In a floor-mopping robot, one gear both spins the mop and, when reversed, raises it. Heights are from the gear's underside, which rests on a thrust face.
- Driven by a 12-tooth pinion, module 0.6, shifted +0.4, at 17.4 mm centres; ratio 12:46.
- Turns freely on a 3.99 mm spindle. A 1.5 mm cross pin, 16 long, passes through the spindle.
- Mopping, clockwise from above: the gear drives the pin at 0.13 N m, 0.3 peak. The pin stands at 7.6 and must be free to sink 1.2.
- Reversed: a sleeve outside keeps the pin from turning, and the gear must raise it 8 mm against 7 N.
- The sleeve stands on the gear at 2.2. Its bore is 12.8 mm; its foot flange is 23 mm across and 2.2 high.
- A fixed cover lies over the teeth at 4.6, with a 20.4 mm hole round the sleeve. A fixed light guide crosses the cam at 17.1, and a fixed plate lies at 19.2.
- Runs dry, at 180 rpm. 100,000 a year.

Two ramps, half a turn apart, lift the pin evenly at both ends, so each has less than 180°. Raising 8 mm in 120° sets a 24 mm pitch. Another 18° lets the pin sink, and about 10° at each end clears the pin's thickness. That leaves two lands of 21° at the bore and 25° at the outside.

Their upright faces drive the pin when mopping. Behind each land stands the high end of the other ramp, so the face is well backed. The pin's flank runs 0.75 mm beside the radius. It would meet only the inner edges of plain radial faces, 4.2 mm from the axis, with 300 / 8.4 = 36 N each at 0.3 N m, and stand 0.4 mm clear of their outer edges. That would crush the acetal. So each face is turned 10.3° from the radial about its inner edge, and lies along the pin.

Each thus takes 29 N on a line 2.1 mm long. By Hertz, with 3100 MPa for acetal on steel, that is √(13.6 × 3100 / (π × 0.75)) = 134 MPa at the peak, and 88 MPa at 0.13 N m. Under a line, acetal begins to yield at about 1.8 × 65 = 117 MPa: steady mopping stays below that, and the peak presses a slight flat into the face.

Acetal slides on the steel pin without grease. Lifting 7 N needs 7 × 24 / 2π = 27 N mm before friction.

The cam is a tube 12.6 mm outside and 8.4 inside, ending at 16.6. The 46 teeth are 4 mm wide. Inside them the gear is sunk to a 2.2 mm web, 23.4 mm across, where the sleeve's flange sits. The ramps open straight upward, so the mould needs no slide.

The model, in FreeCAD:

```python
"""Left cam gear, drawn at its height in the robot: its underside, the brief's zero, is at z = 53.4."""

import math
import FreeCAD as App
import Part
from FreeCAD import Vector

DRAFT = 0.6
MODULE, SHIFT, BACKLASH, ADDENDUM, DEDENDUM = 0.6, 0.4, 0.06, 0.9, 1.1
WHEEL = 46
GEAR_W, GEAR_STEP, GEAR_Z = 3, 3.5, 2.4  # face width of the wheels before this one, which is 1 wider; step from stage to stage; the first wheel's underside
LIFT = 8
SAG = 1.2
CAM_PITCH = 24
MOP_Z = 44
CROSS_PIN_Z = 61
CAM_BORE = 8.4
CAM_D = 12.6
CAM_TOP = 70
CAM_WEB = MOP_Z + GEAR_Z + 2 * GEAR_STEP + 2.2
DRUM_FLANGE = 23
SPINDLE_D = 3.99


def polar(r, angle):
    return Vector(r * math.cos(math.radians(angle)), r * math.sin(math.radians(angle)), 0)


def disc(d, z0, z1):
    return Part.makeCylinder(d / 2, z1 - z0, Vector(0, 0, z0))


def teeth(count, shift=0):
    """An involute spur gear, 20 degrees, with a tooth on +x."""
    pitch, pressure = MODULE * count / 2, math.radians(20)
    base, root, tip = pitch * math.cos(pressure), pitch + MODULE * (shift - DEDENDUM), pitch + MODULE * (shift + ADDENDUM)
    thick = MODULE * (math.pi / 2 + 2 * shift * math.tan(pressure)) - BACKLASH

    def involute(a):
        return math.tan(a) - a

    def half(r):
        return math.degrees(thick / (2 * pitch) + involute(pressure) - involute(math.acos(min(base / r, 1))))

    radii, edges = (base, (2 * base + tip) / 3, tip), []
    for k in range(count):
        a = 360 * k / count
        following = a + 360 / count - half(base)
        rise = [polar(r, a - half(r)) for r in radii]
        fall = [polar(r, a + half(r)) for r in radii[::-1]]
        corners = [fall[-1], polar(root, a + half(base)), polar(root, following), polar(base, following)]
        edges += [Part.Arc(*rise).toShape(), Part.makeLine(rise[-1], fall[0]), Part.Arc(*fall).toShape()]
        edges += [Part.makeLine(p, q) for p, q in zip(corners, corners[1:])]
    return Part.Face(Part.Wire(edges))


def make_right_cam_gear():
    """Turned forward, its upright faces drive the spindle's cross pin; turned back, its two ramps lift the pin."""
    z0 = MOP_Z + GEAR_Z + 2 * GEAR_STEP
    z1, margin, turn = z0 + GEAR_W + 1, math.degrees(math.asin(1.5 / CAM_BORE)), 360 * LIFT / CAM_PITCH
    back = margin + 360 * SAG / CAM_PITCH  # from the pin to the upright face's inner edge
    start, span = CROSS_PIN_Z - 1.03 - (back + 5) * CAM_PITCH / 360, back + turn + margin + 10
    origin, axis = Vector(0, 0, 0), Vector(0, 0, 1)
    slope = math.tan(math.radians(DRAFT))

    gear = teeth(WHEEL, -SHIFT).extrude(Vector(0, 0, z1 - z0))
    gear.translate(Vector(0, 0, z0))
    gear = gear.cut(disc(DRUM_FLANGE + 0.4, CAM_WEB, z1))
    height = CAM_TOP - CAM_WEB
    cam = Part.makeCone(CAM_D / 2, CAM_D / 2 - height * slope, height, Vector(0, 0, CAM_WEB))
    gear = gear.fuse(cam).removeSplitter()
    depth = CAM_TOP - z1
    gear = gear.cut(Part.makeCone(CAM_BORE / 2 - depth * slope, CAM_BORE / 2, depth, Vector(0, 0, z1)))
    gear = gear.cut(disc(SPINDLE_D + 0.15, z0, z1))

    # the helical ramp: a radial section, as high as the cam, swept along the helix
    helix = Part.makeHelix(CAM_PITCH, span * CAM_PITCH / 360, CAM_D / 2)
    section = Part.makePolygon([Vector(3, 0, 0), Vector(7.5, 0, 0), Vector(7.5, 0, 14), Vector(3, 0, 14), Vector(3, 0, 0)])
    ramp = Part.Wire(helix.Edges).makePipeShell([section], True, True)
    ramp.rotate(origin, axis, -back - 5)
    ramp.translate(Vector(0, 0, start))

    # a strip as wide as the pin ends the notch, so that the upright face lies along the pin's flank
    height = CAM_TOP + 1 - z1
    wedge = Part.makeCylinder(9, height, Vector(0, 0, z1), axis, turn + back)
    strip = Part.makeBox(6, 1.5, height, Vector(2, -0.75, z1))
    room = wedge.fuse(strip).removeSplitter()
    room.rotate(origin, axis, margin - back)
    notch = ramp.common(room)
    return gear.cut(notch).cut(notch.rotated(origin, axis, 180)).removeSplitter()


result = make_right_cam_gear().mirror(Vector(0, 0, 0), Vector(0, 1, 0))
Part.show(result)
```
